A toy robot looks out through a dark strip across its face. Two blue lights must shine through it, while the circuit board behind stays hidden.

Distances are ahead of the neck's axis; heights are from the eye line.

- The face has a window 3.74 mm high at its ends and 3.96 mm in front, centred on the eye line. It runs round the front and ends on each side 9.4 mm ahead. The face's outer surface there is 18.6 mm ahead in the middle and curves back to 16.1 mm each side at the neck; its inner surface lies at 17.5 and 15 mm.
- The strip goes in from behind, through a passage 28 mm wide.
- The board is 26.8 mm wide at the eye line. Its front lies 7.8 mm ahead, and it is screwed in afterwards.
- Two 3 mm LEDs stand on the board, 7.3 mm each side, their tips 15.9 mm ahead.
- It must not come out or splinter in falls from 850 mm or under a child's fingers.

Yearly need: 200,000.

Smoked polycarbonate does both optical jobs: it lets the LEDs through and hides the board. It is also tough enough for the falls, where a brittle clear plastic could splinter. Injection moulding gives the curved strip in one shot.

The strip fills the window with about 0.1 mm to spare above and below at its ends and 0.3 mm in front, where the draft of both adds up. It lies 0.05 mm under the face's surface, except in the last 1.8 mm at each end of the window: there its straight side leaves a notch up to 0.8 mm deep, though it still closes the window. A lip along its upper and lower edges laps the inside of the face by about 0.9 mm, so it cannot be pulled out forward. Its ends run back to 0.1 mm from the board, which keeps it from being pushed in. It needs no glue and no screws.

The strip is about 2.4 mm thick in the middle. Two round-ended sockets, 3.2 mm across at the nose, take the tips of the LEDs and bring the light close to the surface. They widen toward the back, so the core that forms the inside draws straight out.

The model, in build123d:

```python
"""Visor. A smoked strip that fills the window from behind. Its lip lies on the helmet's inside, and the head board holds its ends.

The face looks toward -y. The neck's axis is x = y = 0, the eye line lies at z = 68, and the helmet's front and rear meet at the seam, y = 0."""

import math
from build123d import *

WALL, DRAFT = 1.2, 1
SLOPE = math.tan(math.radians(DRAFT))
FRONT = -1
LEFT = 1
RIGHT = -1
CROWN_Z = 85
DOME_Z = 66.6
BROW_Z, CHEEK_Z, BAND = 69.9, 66.1, (16.1, 18.6, 2.6)
CHIN_Z = 49.6
EAR_Z = 66.2
EAR_X = 17.7
EAR_R = 4.8
VISOR_HALF = 13.9
VISOR_LIP = 1.1
HEAD_ROOM = [(50.2, 10.1, 11, 2.1), (52.5, 10.1, 12.4, 2.2), (54.5, 10.8, 14.3, 2.25), (57, 12.5, 15.8, 2.35), (60, 13.9, 16.9, 2.45), (63, 14.8, 17.5, 2.55), (67, 15, 17.5, 2.6),
             (71, 15, 17.4, 2.6), (75, 13.9, 16.1, 2.6), (78.5, 11.6, 13.5, 2.6), (81, 9, 10.5, 2.6), (82.7, 6, 7, 2.6), (83.7, 2.2, 2.6, 2.6)]
HEAD_ROOM_REAR = [(50.2, 10.1, 11, 2.1), (52.5, 10.3, 12, 2.4), (54.5, 11.9, 14, 2.7), (57, 13.2, 14.7, 2.6), (60, 14.3, 15.3, 2.45), (63, 15.1, 15.7, 2.35), (67, 15.6, 15.9, 2.3),
                  (71, 15.2, 15.5, 2.3), (75, 13.9, 14.2, 2.3), (78.5, 11.6, 11.9, 2.3), (81, 9, 9.2, 2.3), (82.7, 6, 6.2, 2.3), (83.7, 2.2, 2.3, 2.3)]
EYE_X, EYE_Z, EYE_Y = 7.3, (BROW_Z + CHEEK_Z) / 2, -10.7
LED_D, LED_L = 3, 5.16
NECK_FLOOR = 1.2
BOARD_T = 0.8
HEAD_BOARD_Y = -7


def half_outline(one, other, rise, full, lean):
    """An arch from one point to the other, closed by its chord. full: its fullness at each end; lean: its draft there."""
    one, other, rise = Vector(one), Vector(other), Vector(rise)
    middle, half = (one + other) / 2, (other - one) / 2
    a, b = ((8 * 2 ** (-1 / n) - 4) / 3 for n in full)
    top = max(1 - lean * rise.length / half.length, 0.6)
    poles = [(-1, 0), (-1 + (1 - top) * a, a), (-a * top, 1), (b * top, 1), (1 - (1 - top) * b, b), (1, 0)]
    arch = Edge.make_bspline([middle + half * u + rise * v for u, v in poles], [0, 0, 0, 0, 0.5, 0.5, 1, 1, 1, 1], 3)
    return Wire([arch, Edge.make_line(other, one)])


def evenly(rows, count=16):
    """Rows at even steps, on curves that pass through the given ones and never overshoot them."""
    steps = [math.dist(a, b) for a, b in zip(rows, rows[1:])]
    rates = [[(v - u) / h for u, v in zip(a, b)] for a, b, h in zip(rows, rows[1:], steps)]
    slopes = [rates[0], *([2 * p * q / (p + q) if p * q > 0 else 0 for p, q in zip(a, b)] for a, b in zip(rates, rates[1:])), rates[-1]]
    out = []
    for i in range(count):
        s, k = i * sum(steps) / (count - 1), 0
        while k < len(steps) - 1 and s > steps[k]:
            s, k = s - steps[k], k + 1
        t, h = s / steps[k], steps[k]
        out.append([(1 + 2 * t) * (1 - t) ** 2 * a + t * (1 - t) ** 2 * h * p + t * t * (3 - 2 * t) * b + t * t * (t - 1) * h * q for a, b, p, q in zip(rows[k], rows[k + 1], slopes[k], slopes[k + 1])])
    return out


def half_body(rows, side, past=0.3, count=16):
    """The front or rear half of an upright body through rows. It reaches a little past the seam."""
    y = -past * side
    return Solid.make_loft([half_outline((-a, y, z), (a, y, z), (0, side * b - y, 0), (n, n), 1.5 * SLOPE) for z, a, b, n in (evenly(rows, count) if len(rows) > 2 else rows)])


def wedge(half, low, high, start, end, r=0.0, taper=DRAFT, x=0.0, nose=0.0):
    """A block along y, 2 * half wide from low to high at start, that narrows by taper toward end. r rounds its corners, nose its end."""
    with BuildPart() as block:
        with BuildSketch(Plane.XZ.offset(-start)):
            with Locations((x, (low + high) / 2)):
                RectangleRounded(2 * half, high - low, r) if r else Rectangle(2 * half, high - low)
        extrude(amount=start - end, taper=taper)
        if nose:
            fillet(block.faces().sort_by(Axis.Y)[-1 if end > start else 0].edges(), nose)
    return block.part


def peg(d, start, end, taper=0.5):
    """A round peg or core pin, d across at start, that widens by taper toward end."""
    way = Vector(end) - Vector(start)
    plane = Plane(start, z_dir=way)
    return Solid.make_cone(d / 2, d / 2 + way.length * math.tan(math.radians(taper)), way.length, plane) if taper else Solid.make_cylinder(d / 2, way.length, plane)


def pegs_y(places, d, start, end, taper=0.5):
    return [peg(d, (x, start, z), (x, end, z), taper) for x, z in places]


def pegs_x(places, d, start, end, taper=0.5):
    return [peg(d, (start, y, z), (end, y, z), taper) for y, z in places]


def band_body(sunk=0.0):
    """The shallow band that runs from ear to ear."""
    return half_body([(z, BAND[0] - sunk, BAND[1] - sunk, BAND[2]) for z in (CHEEK_Z - 0.7, BROW_Z + 0.7)], FRONT)


def head_room(side, grow=0.0):
    rows = [(z + grow * max(z - DOME_Z, 0) / (CROWN_Z - DOME_Z), a + grow, b + grow, n) for z, a, b, n in (HEAD_ROOM if side == FRONT else HEAD_ROOM_REAR)]
    with BuildPart() as room:
        add(half_body(rows, side, 1))
        add(pegs_x([(0, EAR_Z)], 2 * (EAR_R - 0.9 + grow), WALL + 0.1 - EAR_X - grow, EAR_X - WALL - 0.1 + grow, 0))  # the ears' hollows
        add(wedge(25, CHIN_Z + NECK_FLOOR - grow, 90, -0.5 * side, 25 * side, taper=0.7), mode=Mode.INTERSECT)
    return room.part


VISOR_END = HEAD_BOARD_Y - BOARD_T - 0.1


def visor_room(grow=0.0):
    return half_body([(z, BAND[0] - 2.7 + grow, BAND[1] - 2.4 + grow, BAND[2]) for z in (CHEEK_Z - 2, BROW_Z + 2)], FRONT)


low, high = CHEEK_Z + 0.1, BROW_Z - 0.1
with BuildPart() as lip:
    add(head_room(FRONT, -0.06))
    add(wedge(VISOR_HALF - 1, low - VISOR_LIP, high + VISOR_LIP, VISOR_END, -22, taper=0.7), mode=Mode.INTERSECT)
with BuildPart() as visor:
    add(band_body(0.05))
    add(wedge(VISOR_HALF, low, high, VISOR_END, -22, taper=0.55), mode=Mode.INTERSECT)
    add(lip.part)
    add(visor_room(), mode=Mode.SUBTRACT)
    eyes, nose = [(s * EYE_X, EYE_Z) for s in (LEFT, RIGHT)], EYE_Y - LED_L + LED_D / 2
    add(pegs_y(eyes, LED_D + 0.2, nose, EYE_Y, 2), mode=Mode.SUBTRACT)  # sockets for the eyes
    with Locations(*[(x, nose, z) for x, z in eyes]):
        Sphere(LED_D / 2 + 0.09, mode=Mode.SUBTRACT)

result = visor.part
```
